Under the sheet on a plasma cutting table stands a water tray that catches sparks and dust. This part is its floor with the front and rear walls. Two separate end plates, 1.5 mm thick, close it left and right; their outer faces are at x = ±695 mm.

Datum: middle of the underside.

- It rests on five bars, 25 mm wide, along x at y = 0, ±340 and ±684.5.
- Four legs surround it, with inner faces at x and y = ±697.
- Three slat holders, 1,300 mm long in y, are lowered in and fixed at x = 0 and ±560. They bring the sheet's 1,090 N.
- A drain fitting with a 26 mm spigot and a 30 mm shoulder comes from below at x = -300, y = 570.
- The sheet lies at z = 83, and the walls must stay below it.

It holds 90 litres (880 N) that stand for weeks, with hot slag falling in. Hands meet the upper edges. Build rate: 500 a year.

Standing water decides the material: 1.5 mm stainless 304, laser-cut, folded and passivated after welding.

Floor, front and rear are one sheet, so these long corners need no weld. The ends stay open for the separate plates. The piece is therefore 1,387 mm long in x, and the plates bring it to 1,390.

- **Width:** 1,390 mm in y leaves 2 mm to the legs at front and rear.
- **Depth:** 90 litres stand 90 × 10⁶ / 1,387² = 47 mm deep. Walls 70 mm high leave about 22 mm above the water and end 13 mm under the sheet.
- **Rims:** the walls' tops are folded 15 mm inward. This stiffens them and turns the cut edge away from hands. The 1,360 mm opening still passes the 1,300 mm holders.
- **Floor:** between bars it spans up to 320 mm. Under 47 mm of water a strip sees 0.00046 × 320² / 8 / 0.375 = 16 MPa.

The drain's hole is 26.3 mm, which the 30 mm shoulder covers. The outline's edges are broken by 0.3 mm.

CAD program (CadQuery, mm):

```python
"""Tray. Floor, front and rear; the sides are TIG welded on."""

import cadquery as cq

EDGE_BREAK = 0.3  # on the cut outline of sheet pieces that a hand meets and that are too large to tumble
TRAY, TRAY_H, TRAY_RIM, TRAY_R, SHEET_T = 1390, 70, 15, 4, 1.5
DRAIN_AT = (-300, 570)

length = TRAY - 2 * SHEET_T
rim_y = TRAY / 2 - TRAY_RIM
upright = (True, True, False)

inside = (
    cq.Workplane("XY", origin=(0, 0, SHEET_T))
    .box(length, TRAY - 2 * SHEET_T, TRAY_H - 2 * SHEET_T, centered=upright)
    .edges("|X")
    .fillet(TRAY_R)
)
opening = cq.Workplane("XY", origin=(0, 0, TRAY_H / 2)).box(length, 2 * rim_y, TRAY_H / 2, centered=upright)

tray = (
    cq.Workplane("XY")
    .box(length, TRAY, TRAY_H, centered=upright)
    .edges("|X")
    .fillet(TRAY_R + SHEET_T)
    .cut(inside)
    .cut(opening)
)

# The cut outline: both ends of the section and the long edges of the rims, without the short edges across the sheet
tray = (
    tray.edges()
    .filter(lambda e: e.Length() > 2 * SHEET_T and (abs(e.Center().x) > 1 or abs(e.Center().y) < rim_y + 1))
    .chamfer(EDGE_BREAK)
)

drain = cq.Workplane("XY").pushPoints([DRAIN_AT]).circle(26.3 / 2).extrude(SHEET_T)
tray = tray.cut(drain)

result = tray
```
